- Holds the two main battery sockets on top of a drone's tail, where a hand can plug and unplug them.
- Datum: the centre of its screw pattern on the hub plate, with x toward the tail.
- Sockets: bodies 38 × 18 mm and 30 mm long, with two cut corners. They lie along x at y = ±38, with their axes 14 mm above the plate, and are glued in.
- Plate: 1.5 mm thick, with 3.4 mm holes at x ±7.5, y ±9. Nuts can go below it.
- Room: a current sensor ends at x = −18, screw heads begin at x = 21, and others at y = ±71.
- Load: the push and pull of a hand on stiff plugs.
- Sun, dew, and warmth from 186 A without a break, or 330 A for 10 s.
- 60 a year.

Sixty pieces a year do not pay for a mould, so it is printed, in ASA because it stands in the sun. How warm the sockets run at 186 A still has to be tested.

Two housings, 44 mm wide, 27 mm high and 26 mm long, share one 6 mm foot. The sockets stick out 2 mm at each end. Each pocket follows the socket's outline with its cut corners and has 0.3 mm of play a side. Its floor is 5 mm above the plate, so a socket that lies on it has its axis at 14 mm, and the glue fills the rest.

The walls are 2.7 mm at the sides and 3.4 mm on top. The foot is screwed down between the housings, where a driver reaches all four screws from above.

It is printed with the sockets' axis upright. Both pockets are then straight shafts and need no support.

The model, in CadQuery:

```python
"""Plug holder. Two housings on one foot; x runs along the sockets, which are bedded in epoxy on the pockets' floors."""

import cadquery as cq

CLEAR = {2.5: 2.9, 3: 3.4, 4: 4.5}  # clearance holes
PRINT_PLAY = 0.3  # a side, in a printed pocket
PACK_X = 38
QS12 = (38, 18)
HOLDER, HOLDER_Y, HOLDER_RISE, HOLDER_FOOT, HOLDER_CORNER = (44, 26, 27), 121, 14, 6, 3  # one of its two housings
HOLDER_SCREWS = [(x, HOLDER_Y + y) for x in (-9, 9) for y in (-7.5, 7.5)]
BASE = (True, True, False)


def keyed(size, less=0.0, at=(0, 0, 0)):
    """The outline of a power plug, across x: two cut corners let it in one way only."""
    w, h, key = size[0] / 2 - less, size[1] / 2 - less, size[1] / 4
    points = [(-w, -h), (w - key, -h), (w, key - h), (w, h - key), (w - key, h), (-w, h)]
    return cq.Workplane("YZ", origin=at).polyline(points).close()


width, length, height = HOLDER
holder = (
    cq.Workplane("XY")
    .rect(length, 2 * PACK_X)
    .pushPoints([(y - HOLDER_Y, x) for x, y in HOLDER_SCREWS])
    .circle(CLEAR[3] / 2)
    .extrude(HOLDER_FOOT)
)
housing = cq.Workplane("XY").box(length, width, height, centered=BASE).edges("|X").fillet(HOLDER_CORNER)
for side in (1, -1):
    holder = holder.union(housing.translate((0, side * PACK_X, 0)))
for side in (1, -1):
    pocket = keyed(QS12, -PRINT_PLAY, (0, side * PACK_X, HOLDER_RISE + PRINT_PLAY))
    holder = holder.cut(pocket.extrude(length, both=True))

result = holder
```
